This ring holds an actuator's rear mount in its aluminium gear housing. Take the mount's clamped face as datum, with distances running outward to the open end.

- The face is a ring from 51 to 55.9 mm diameter.
- Behind it the mount's neck is 51 mm across and stays so for 15 mm.
- The housing has an M58 x 1.5 internal thread from 2 to 10 mm, and ends at 11 mm.
- A fork works behind the mount, so stay within 15 mm.

The 10 kN thrust bypasses this joint. What it carries is the motor's weight hung out to one side, about 10 N m of tilting moment, with vibration. It must not work loose, and it must come off for service with a socket tool from the open end. Indoor use, lightly greased. We need 600 a year.

Only a narrow face is there to press on, so the part is a thin threaded sleeve: 51.4 mm bore to clear the neck, M58 x 1.5 outside, 12.5 mm long. That leaves about 2.4 mm of wall under the thread, which calls for steel. C45 is turned and threaded on tube, parted off and blackened.

At 100 N m and friction of 0.12 the ring presses with about 13 kN. At a mean radius of 27 mm the joint would open only at some 170 N m, far above the 10 N m it sees.

Preload alone does not keep the ring from working loose: so short a joint springs by less than 0.01 mm, and settling under vibration can use that up. A few drops of low-strength thread locker therefore go on the thread, which must be free of grease, before the ring is tightened. The socket can still undo it.

Four slots, 6 mm wide and 2.5 mm deep, take a castellated socket. They end where the thread begins. The ring stands 1.5 mm out of the housing, so the socket finds them easily. Both ends are relieved to 55.8 mm, which lets the leading end pass the housing's thread and reach the face.

The model, in build123d:

```python
"""Mount ring. Tightened to 100 N m, it clamps the mount's pilot against the housing's shoulder.

Z starts at the slotted outer end and runs inward, to the mount's clamped face at 12.5.
Constants in _Z are heights from the tip of the mount's eye, where that face is at 57.
"""

from math import hypot
from build123d import *

CLEAR = 0.2
RING_THREAD, RING_THREAD_Z = 58, (47, 55)  # of the ring that clamps the rear mount
MOUNT_NECK_D = 51
RING_Z, RING_SLOT = (44.5, 57), (6, 2.5)  # four slots for a castellated socket: width, depth
UP = (Align.CENTER, Align.CENTER, Align.MIN)
THREAD_RELIEF = 2.2  # an outside relief is this much under its thread


def chamfered(rows):
    """The corners of an outline, with each chamfer as two."""
    out = []
    for k, (d, z, *c) in enumerate(rows):
        for other in (rows[k - 1], rows[(k + 1) % len(rows)]) if c else ():
            part = c[0] / hypot((other[0] - d) / 2, other[1] - z)
            out.append((d + (other[0] - d) * part, z + (other[1] - z) * part))
        out += [] if c else [(d, z)]
    return out


def half_section(rows):
    """The half section of a turned piece, to be revolved about Z."""
    return Face(Wire.make_polygon([(d / 2, 0, z) for d, z in chamfered(rows)]))


RING_H, RING_BORE, RING_NOSE_D = RING_Z[1] - RING_Z[0], MOUNT_NECK_D + 2 * CLEAR, RING_THREAD - THREAD_RELIEF
RING_THREAD_SPAN = RING_THREAD_Z[0] - RING_Z[0], RING_THREAD_Z[1] + 1 - RING_Z[0]
RING_OUTSIDE = [
    (RING_NOSE_D, 0, 0.3), (RING_NOSE_D, RING_THREAD_SPAN[0]), (RING_THREAD, RING_THREAD_SPAN[0] + THREAD_RELIEF / 2),
    (RING_THREAD, RING_THREAD_SPAN[1] - THREAD_RELIEF / 2), (RING_NOSE_D, RING_THREAD_SPAN[1]), (RING_NOSE_D, RING_H)]
RING_INSIDE = [(RING_BORE, RING_H, 0.3), (RING_BORE, 0, 0.3)]

with BuildPart() as ring:
    revolve(half_section(RING_OUTSIDE + RING_INSIDE), Axis.Z)
    with PolarLocations(RING_BORE / 2, 4):
        Box(RING_THREAD - RING_BORE, *RING_SLOT, align=UP, mode=Mode.SUBTRACT)

result = ring.part
```
